The outer arm of a quadcopter needs its main tube. Take all distances from its inboard end.

- A socket with a 40.1 mm bore is bonded over the first 80 mm, with an M3 cross screw from below at 10 mm.
- A motor pod with a 40 mm bore clamps the tube from 211 mm outward. The rotor's axis is at 377 mm.
- A lamp in the pod's end begins at 405 mm.
- Leads run inside and leave upward at 227 mm through an 18 mm bush.
- A tight rubber ring is pushed on from the outer end.

The rotor lifts with up to 178 N. Keep the bend at the rotor below 1.5 mm, and the arm light and cheap; we can't make carbon tube. It works outdoors. 800 a year.

The bores fix the outside at 40 mm, so wall and material are what is left to choose. A standard drawn 7075 tube with a 1 mm wall, sawn and drilled, weighs about 137 g and needs no tooling. Bare 7075 corrodes outdoors, so the tube is anodised after drilling.

Bending is greatest where the tube leaves the socket: 178 N x 297 mm = 53 N m. Over 1,165 mm³ that is 45 MPa. The rotor rises by about 0.9 mm at full thrust, so stiffness is also in hand.

The length is 399 mm. That fills the pod's clamp past the rotor and stops 6 mm short of the lamp.

The lead hole is 18.5 mm wide, a little over the bush. It is large for this tube, but it lies inside the pod, where the moment has dropped to 178 N x 150 mm = 27 N m. A 3.2 mm hole takes the cross screw. The outer end has a 0.5 mm chamfer so that the rubber ring starts uncut. The ring ends up against the pod's inboard end, so it also crosses the lead hole, whose edge is drawn sharp. Break that edge by 0.3 mm before anodising, and tape over the hole while the ring passes.

The model, in FreeCAD:

```python
"""Arm tube."""

import FreeCAD as App
import Part
from FreeCAD import Vector

MOTOR_R = 700
FOLD_R = 305  # hinge plane of each arm
LEAD_IN = 0.5
TUBE_D, TUBE_WALL = 40, 1
ARM_SEAT = 18
ARM_SCREW_X = 28
SOCKET_SCREW_HOLE = 3.2
TUBE_PAST_MOTOR = 22
ARM_TUBE_L = MOTOR_R + TUBE_PAST_MOTOR - FOLD_R - ARM_SEAT
WIRE_X = -150
WIRE_BUSH = (18, 15, 8)

UP = Vector(0, 0, 1)
DOWN = Vector(0, 0, -1)
ARM_TUBE_HOLES = [(ARM_SCREW_X - ARM_SEAT, DOWN, SOCKET_SCREW_HOLE), (MOTOR_R + WIRE_X - FOLD_R - ARM_SEAT, UP, WIRE_BUSH[0] + 0.5)]
length = ARM_TUBE_L
holes = ARM_TUBE_HOLES
outer = TUBE_D
wall = TUBE_WALL
edge = LEAD_IN

X_DIR = Vector(1, 0, 0)
part = Part.makeCylinder(outer / 2, length, Vector(0, 0, 0), X_DIR)
part = part.cut(Part.makeCylinder(outer / 2 - wall, length, Vector(0, 0, 0), X_DIR))
if edge:
    rim = [e for e in part.Edges
           if abs(e.CenterOfMass.x - length) < 1e-4 and abs(e.Curve.Radius - outer / 2) < 1e-4]
    part = part.makeChamfer(edge, rim)
for x, out, d in holes:
    start = Vector(x, out.y * outer / 2, out.z * outer / 2)
    part = part.cut(Part.makeCylinder(d / 2, outer / 2, start, out * -1))

result = part
Part.show(result)
```
